A toy car's flywheel is spun up through this last, fastest gear.

- Mating wheel: 39 teeth, module 0.5, 20° pressure angle, profile shift −0.35, 1.8 mm wide, at 12.0 mm centres. The ratio is 39 to 9.
- Shaft: a knurled steel seat of 1.6 mm, with a collar 2.4 mm across at one end. The gear is pressed on from the other end and must not slip.
- Along the shaft, the mating wheel covers 0.2 to 2.0 mm from the collar. Another gear's face crosses the space at 2.9 mm.
- Speed: about 10,500 rpm at a push of 1 m/s.
- Torque: up to 12 N mm when the tyres skid.
- Quantity: 200,000 a year.

At this speed a small acetal gear is quiet and needs little grease. Injection moulding forms teeth and bore together, so they run true to each other.

Nine teeth are few, and standard ones would be thin at the root. A shift of +0.35 matches the wheel's −0.35, keeps the 12 mm centres and leaves roots 0.81 mm thick. At 12 N mm a tooth carries about 5 N, which gives roughly 23 MPa over the 1.8 mm of contact.

The gear is 2.1 mm long. Pushed up to the collar, it overlaps the wheel on both sides and stays 0.8 mm clear of the gear beyond. The bore is 1.58 mm, a press fit on the knurled seat. About 0.95 mm of material remains between bore and tooth gaps to hold that grip, and the gaps end in a round so that no crack starts there.

CAD program (FreeCAD, mm):

```python
"""Pinion."""

import math
import FreeCAD as App
import Part
from FreeCAD import Vector

MODULE = 0.5
PINION_TEETH = 9
SHIFT = 0.35
BACKLASH = 0.07
PINION_Y = (-1.8, 0.3)
FLYWHEEL_TIGHT = 1.58


def polar(radius, angle):
    return Vector(radius * math.cos(math.radians(angle)), radius * math.sin(math.radians(angle)), 0)


def teeth(count, shift):
    """The outline of an involute spur gear at 20 degrees, a tooth on +x. Each gap ends in a round."""
    pitch, involute = MODULE * count / 2, lambda a: math.tan(a) - a
    base, tip, root = pitch * math.cos(math.radians(20)), pitch + MODULE * (0.95 + shift), pitch - MODULE * (1.25 - shift)
    half = (MODULE * (math.pi / 2 + 2 * shift * math.tan(math.radians(20))) - BACKLASH) / (2 * pitch) + involute(math.radians(20))
    foot = max(root, base - 0.1)
    flank = [(r, math.degrees(half - involute(math.acos(min(base / r, 1))))) for r in (foot, (foot + tip) / 2, tip)]
    edges = []
    for k in range(count):
        a, step = 360 * k / count, 360 / count
        edges += [
            Part.Arc(*(polar(r, a - h) for r, h in flank)).toShape(),
            Part.LineSegment(polar(tip, a - flank[2][1]), polar(tip, a + flank[2][1])).toShape(),
            Part.Arc(*(polar(r, a + h) for r, h in flank[::-1])).toShape(),
            Part.Arc(polar(foot, a + flank[0][1]), polar(root - 0.06, a + step / 2), polar(foot, a + step - flank[0][1])).toShape(),
        ]
    return Part.Face(Part.Wire(edges))


pinion = teeth(PINION_TEETH, SHIFT).extrude(Vector(0, 0, PINION_Y[0] - PINION_Y[1]))
bore = Part.makeCylinder(FLYWHEEL_TIGHT / 2, 18, Vector(0, 0, -9))

result = pinion.cut(bore)
Part.show(result)
```
